- Job: four of these hold a delivery robot's tower above its base and leave an open slot, through which lidars look out.
- Below: a 4 mm steel plate with its top 201 mm above the floor. Above: another, with its underside at 245 mm. Each has a 9 mm hole on the post's axis, for an M8 x 16 button-head screw from the far side.
- A trim plate round the post leaves a 22 mm hole.
- Load on the worst post: 240 N down, or 140 N up when someone pushes the tower; 20 N sideways.
- Dry indoor air, out of guests' sight.
- 12,000 a year.

The plates fix the length at 44 mm, and the screws fix the threads. What is left to choose is the body. The loads are small, so the foot decides: it should sit broad and square on a 4 mm plate. A 20 mm round post just passes the trim's 22 mm hole. Inside its 0.5 mm chamfer and round the 9 mm hole, 220 mm² of face remain. A screw tightened to 10 kN presses that with 45 MPa.

Both ends are tapped M8, 16 mm deep, in holes drilled 19 mm deep. The screw reaches 12 mm into the thread, and the two holes stay apart: 6 mm lie between their full bores, and about 2 mm between the tips that a 118° drill leaves.

At 12,000 a year, free-cutting steel bar pays: it is sawn, then turned and tapped quickly. Zinc plating suits dry indoor air.

The part in build123d (millimetres):

```python
"""Gap post. It stands on z = 0, which is the lower plate's top, 201 mm above the floor."""

import math
from build123d import *

UP = (0, 0, 1)
DOWN = (0, 0, -1)
ON = (Align.CENTER, Align.CENTER, Align.MIN)
CORE = {3: 2.5, 4: 3.3, 5: 4.2, 6: 5, 8: 6.8}  # tap drills
CHAMFER = 0.5
WAIST_Z = 245
PLATE_T = 4
TROUGH_Z = 34
WING_Z, DECK_Z, FLOOR_Z = 96, 197, WAIST_Z  # undersides
TROUGH_TOP, WING_TOP, DECK_TOP, FLOOR_TOP = (z + PLATE_T for z in (TROUGH_Z, WING_Z, DECK_Z, FLOOR_Z))
GAP_POST_D = 20
GAP_POST_THREAD = 8


def tan(degrees):
    return math.tan(math.radians(degrees))


def rod(start, way, d, length, draft=0.0):
    """A round pin from start along way; with draft it grows on its way."""
    base = Plane(start, z_dir=way)
    return Solid.make_cone(d / 2, d / 2 + length * tan(draft), length, base) if draft else Solid.make_cylinder(d / 2, length, base)


def post_depths(thread):
    """How deep a post is tapped, and how deep drilled."""
    return 2 * thread, 2 * thread + 3


d = GAP_POST_D
length = FLOOR_Z - DECK_TOP
thread = GAP_POST_THREAD

core, (deep, drilled) = CORE[thread], post_depths(thread)
with BuildPart() as part:
    Cylinder(d / 2, length, align=ON)
    chamfer(part.edges().filter_by(GeomType.CIRCLE), CHAMFER)
    for start, way in (((0, 0, 0), UP), ((0, 0, length), DOWN)):
        add([rod(start, way, thread, deep), rod(start, way, core, drilled)], mode=Mode.SUBTRACT)

result = part.part
```
